When a sitter leans back, this left-hand seat member holds the rear post upright: up to 73 Nm at its rear joint. It also carries a seat of 4 mm cord wound round it, pulling about 325 N down and 1,800 N inward, spread along it. The rear post and front leg are 40 mm round, with axes 430 mm apart. Both have 35.2 mm housings with flat floors 18 mm short of the axis, and upright, round-ended slots 12 mm wide, centred 3 mm outboard. The rear slot is 32 mm tall, level with the member, and ends 13 mm past the axis. The front one is 20 mm tall, 7 mm low, and ends 8 mm past; another member's tenon crosses it at right angles from the inside and needs half the room. Two 4 × 30 mm screws rise from below, each through a 3 mm steel brace drawn 2 mm into the cord. Their heads lie 22.5 mm below the member's axis, 48.1 mm from the upright axes and 8.5 mm inboard, and they lean 10 degrees toward the member's axis, as a 22 mm rung runs 74 mm beneath it. 600 a year.

The rear joint does the hard work, so its tenon runs whole: 11.9 × 31.9 mm and 30 mm long, with a chamfered tip 1 mm clear of the slot's end. Its section modulus is about 1,610 mm³, so 73 Nm gives 45 MPa, under half of what breaks beech.

In front the room is shared. That tenon is 11.9 × 19.9 mm, 7 mm low, and cut to a 45-degree mitre, 20.5 mm long at mid-thickness. Lying 3 mm outboard makes it longer than a centred one could be.

The body is 35 mm beech dowel, 394 mm between shoulders. The cord bends it by 90 Nm, or 21 MPa. It is round so as not to cut the cord, and left bare beneath it.

The tenons are routed on end, and two 2.8 mm pilot holes are drilled in a jig at the screws' lean. The differing ends make this a handed piece.

The part in CadQuery (millimetres):

```python
"""Left side rail."""

from math import sqrt
import cadquery as cq

DEPTH = 430
RAIL_D = 35
GLUE_PLAY, TIP_CHAMFER = 0.1, 1
TENON_T, TENON_H, HEEL_H = 12, 20, 32
TENON_OUT = 3  # the rails' tenons lie outboard of the axis, which lengthens them
TENON_DROP = 7  # and low in the front legs, which leaves end grain above them
RAIL_SEAT = 18
HEEL_REACH = 12
TENON_GAP = 0.5
MITRE_CUT = 2
CORD_D = 4
BRACE_T = 3
BRACE_FROM_POST = 40
BRACE_PITCH = 56
BRACE_SINK = 2
PILOT_D = 2.8
PILOT_L = 31
SCREW_TILT = 10  # toward the rail's axis, so that the driver passes the rung below
WRAP_R = RAIL_D / 2 + CORD_D
BRACE_Z = BRACE_SINK - WRAP_R - BRACE_T
# d, seat, reach, h, out, drop, mitred
HEEL_END = (RAIL_D, RAIL_SEAT, HEEL_REACH, HEEL_H, TENON_OUT, 0, False)
FRONT_END = (RAIL_D, RAIL_SEAT, TENON_OUT + TENON_T / 2 - MITRE_CUT, TENON_H, TENON_OUT, TENON_DROP, True)
LEFT_SIDE_RAIL = (DEPTH, (HEEL_END, FRONT_END))


def tenoned(span, ends):
    """A dowel along x; +y is the inside of the chair, which the mitres face."""
    d, seat = ends[0][:2]
    rod = cq.Workplane("YZ").circle(d / 2).extrude(span / 2 - seat, both=True)
    for side, (d, seat, reach, h, out, drop, mitred) in zip((-1, 1), ends):
        tenon = (
            cq.Workplane("YZ", origin=(side * (span / 2 - seat), -out, -drop))
            .slot2D(h - GLUE_PLAY, TENON_T - GLUE_PLAY, 90)
            .extrude(side * (seat + reach))
        )
        if mitred:
            r = d / 2
            mitre = span / 2 - TENON_GAP
            waste = (
                cq.Workplane("XY")
                .polyline([(side * (mitre - r), r), (side * (mitre + r), -r), (side * (mitre + r), r)])
                .close()
                .extrude(r, both=True)
            )
            tenon = tenon.cut(waste)
        else:
            tenon = tenon.faces(">X" if side > 0 else "<X").edges().chamfer(TIP_CHAMFER)
        rod = rod.union(tenon)
    return rod


def seat_rail(span, ends):
    rail = tenoned(span, ends)
    along, inward = ((BRACE_FROM_POST + side * BRACE_PITCH / 2) / sqrt(2) for side in (1, -1))
    for side in (-1, 1):
        pilot = (
            cq.Workplane("XY", origin=(side * (span / 2 - along), inward, BRACE_Z))
            .transformed(rotate=(SCREW_TILT, 0, 0))
            .circle(PILOT_D / 2)
            .extrude(PILOT_L)
        )
        rail = rail.cut(pilot)
    return rail


result = seat_rail(*LEFT_SIDE_RAIL)
```
